Each front toe of a dinosaur figure ends in a horny nail. The toe is soft foam with a flat, upright, eight-sided end face about 59 mm wide and 55 mm high, corner to corner. The centre of that face is 29 mm above the ground.

The nail sits on this face and must not touch the ground. It should look blunt and worn, and curve downward a little. Keep it within 40 mm of the toe's face, so that service staff do not catch their boots on it. It carries no load but an occasional kick, and it stands in rain and sun. With ten on each figure, we use 400 a year.

A kick should not break the nail or tear it off, so it is foam like the toe, glued over its whole back.

The base is an oval 57 mm wide and 52 mm high. It covers nearly all of the toe's end. It stays about 1 mm inside the corners and stands up to about 1 mm over the flats between them, a step that the skin's coat covers as it runs over the seam. Set at the centre of the face, it clears the ground by about 3 mm.

The nail stands out 28 mm and closes in a blunt dome. Towards the tip its centre drops by 12.6 mm, which gives the downward curve. The dome shrinks faster than it drops, so the lowest point stays at the base.

The flat back is also where the mould parts. The shape narrows away from it, so a simple open cavity is enough. The nail is symmetrical left to right, and one mould serves all ten toes.

The part in build123d (millimetres):

```python
"""Fore nail. Its glued back lies on z = 0, centred on the origin; on the toe, z points outward and x down."""

import math
from itertools import pairwise
from build123d import *

FORE_TOES = (5, 28, 168, 42)
DOMED = [(0, 1), (0.4, 0.88), (0.72, 0.64), (0.92, 0.36), (1, 0.1)]


def polar(radius, degrees):
    return (radius * math.cos(math.radians(degrees)), radius * math.sin(math.radians(degrees)))


def stitched(a, b):
    """The triangles between two rows of points."""
    i, j, facets = 0, 0, []
    while i < len(a) - 1 or j < len(b) - 1:
        if j == len(b) - 1 or i < len(a) - 1 and math.dist(a[i + 1], b[j]) < math.dist(a[i], b[j + 1]):
            facets.append((a[i], a[i + 1], b[j]))
            i += 1
        else:
            facets.append((a[i], b[j + 1], b[j]))
            j += 1
    return facets


def solid_of(facets):
    return Solid(Shell([Face(Wire.make_polygon(f)) for f in facets]))


def skinned(rings):
    """The solid straight through convex rings of as many points each."""
    walls = [f for a, b in pairwise(rings) for i in range(len(a)) for f in ((a[i - 1], a[i], b[i]), (a[i - 1], b[i], b[i - 1]))]
    return solid_of(walls + stitched(rings[0][:0:-1], rings[0][:1]) + stitched(rings[-1][1:], rings[-1][:1]))


def boss(half_length, half_width, height, shape, lean=0, keel=1):
    """A small horny piece standing on z = 0; shape gives its size at fractions of its height, and a keel over 1 narrows it to a ridge."""
    return skinned([[(half_length * size * c + lean * t * t, half_width * size**keel * s, height * t) for c, s in (polar(1, a) for a in range(0, 360, 24))] for t, size in shape])


radius = FORE_TOES[-1]

result = boss(0.62 * radius, 0.68 * radius, 0.66 * radius, DOMED, 0.3 * radius)
```
